- An operator turns this part with the fingertips to set a motor's speed, on the front panel of a drive in a dusty workshop at up to 40 °C.
- Datum: the encoder shaft's axis, at the panel's face.
- Shaft: 6 in diameter, flatted to 4.5, standing 8.5 above the face. It turns without end stops, in 24 detents of about 10 N mm.
- The part goes on from the front as the last step of panel assembly. It must not slip on the shaft or rub on the face.
- The nearest keys begin 14.9 from the axis and must stay free to press.
- The drive's depth limit is 10 above the face.
- Quantity: 30,000 a year.

A detent of 10 N mm needs little grip: at a radius of 11.3 the fingertips push with 10 / 11.3 = 0.9 N. I therefore make the knob 22.6 across, which leaves 3.6 to the nearest keys. Its skirt has 42 flutes, and six ribs cross the top.

It is moulded in ABS, in its final colour. The inside is hollow round a central hub, so the skirt is about 1.5 thick behind the flutes and does not sink as a solid knob would.

The flat in the bore carries the torque. The bore is 0.1 clear of the shaft all round, and six small ribs in it reach 0.1 into the shaft's outline. They crush as the knob is pushed on, which takes up the tolerance of both parts and saves a grub screw. The hub grips the last 5 mm of the shaft. The bore ends 8 above the skirt's edge, so the shaft's tip stops the knob with 0.5 left above the face. The knob is 9.5 high, so its top stands 0.5 + 9.5 = 10 above the face, which uses the whole depth limit.

The part in build123d (millimetres):

```python
"""Knob, about the shaft's axis. Its skirt's edge is z = 0, which lies 0.5 above the panel's face."""

from build123d import *

DRAFT = 0.5
PLAY = 0.2
KEYPAD_T = 15.5
KNOB_D = 22.6
KNOB_SKIRT = 6.5
KNOB_H = 9.5
KNOB_HUB, KNOB_WALL, KNOB_FLUTES = 10, 1.5, 42
KNOB_Z = KEYPAD_T + 0.5
CRUSH_RIB, CRUSH = 0.6, 0.1  # six ribs in the knob's bore, 0.2 tight across the shaft
SHAFT_D = 6
SHAFT_FLAT = 4.5
SHAFT_TOP = 17.5
KEY_BOARD_Z = 4.9
BOARD_T = 1.6


def pad(sketch, z0, z1, mode=Mode.ADD, draft=DRAFT, plane=Plane.XY):
    """Extrudes a sketch from z0 to z1 over a plane, narrowing by the draft."""
    start = Plane(plane.offset(z0).origin, z_dir=plane.z_dir * (z1 - z0))
    prisms = extrude(plane.offset(z0) * sketch, abs(z1 - z0), dir=start.z_dir, mode=Mode.PRIVATE).solids()
    add([p.draft(p.faces() - p.faces().filter_by(plane), start, draft) if draft else p for p in prisms], mode=mode)


def pocket(sketch, z0, z1, draft=DRAFT, plane=Plane.XY):
    return pad(sketch, z0, z1, Mode.SUBTRACT, draft, plane)


def rects(size, *places, r=0, grow=0):
    """Sketch of like rectangles."""
    w, h = (s + 2 * grow for s in size)
    with BuildSketch() as sketch, Locations(*places or [(0, 0)]):
        RectangleRounded(w, h, r + grow) if r else Rectangle(w, h)
    return sketch.sketch


def band(width, y0, y1, r=0):
    return rects((width, y1 - y0), (0, (y0 + y1) / 2), r=r)


def discs(d, *places):
    """Sketch of like circles."""
    with BuildSketch() as sketch, Locations(*places or [(0, 0)]):
        Circle(d / 2)
    return sketch.sketch


def flatted(grow=0):
    return discs(SHAFT_D + 2 * grow) - band(SHAFT_D, SHAFT_FLAT - SHAFT_D / 2 + grow, SHAFT_D)


r, hub, dome = KNOB_D / 2, KNOB_HUB / 2, KNOB_H - 1
rim = r - 0.3
with BuildPart() as part:
    with BuildSketch(Plane.XZ):
        with BuildLine():
            RadiusArc((hub, dome), (rim, KNOB_SKIRT), 14)
            Polyline((rim, KNOB_SKIRT), (r, 0), (r - KNOB_WALL - 0.3, 0), (rim - KNOB_WALL - 0.3, KNOB_SKIRT - 0.8), (hub - 0.5, dome - KNOB_WALL),
                     (hub - 0.6, 3), (0, 3), (0, KNOB_H), (hub - 0.4, KNOB_H), (hub, dome))
        make_face()
    revolve()
    with BuildSketch(*[Plane.XZ.rotated((0, 0, 5 + 60 * i)) for i in range(6)]):
        Polygon((hub - 1, dome - 0.5), (rim - 0.6, KNOB_SKIRT - 0.3), (rim - 0.6, KNOB_SKIRT + 1.1), (hub - 1, KNOB_H), align=None)
    extrude(amount=0.5, both=True)
    with PolarLocations(r, KNOB_FLUTES):
        Cone(0.3, 0.75, KNOB_SKIRT + 1, align=(Align.CENTER, Align.CENTER, Align.MIN), mode=Mode.SUBTRACT)
    off = CRUSH_RIB / 2 - CRUSH
    ribs = discs(CRUSH_RIB, *PolarLocations(SHAFT_D / 2 + off, 4, 180, 240), *[(x, SHAFT_FLAT - SHAFT_D / 2 + off) for x in (-1.5, 1.5)])
    pocket(flatted(PLAY / 2) - ribs, 0, KEY_BOARD_Z + BOARD_T + SHAFT_TOP - KNOB_Z, 0)

result = part.part
```
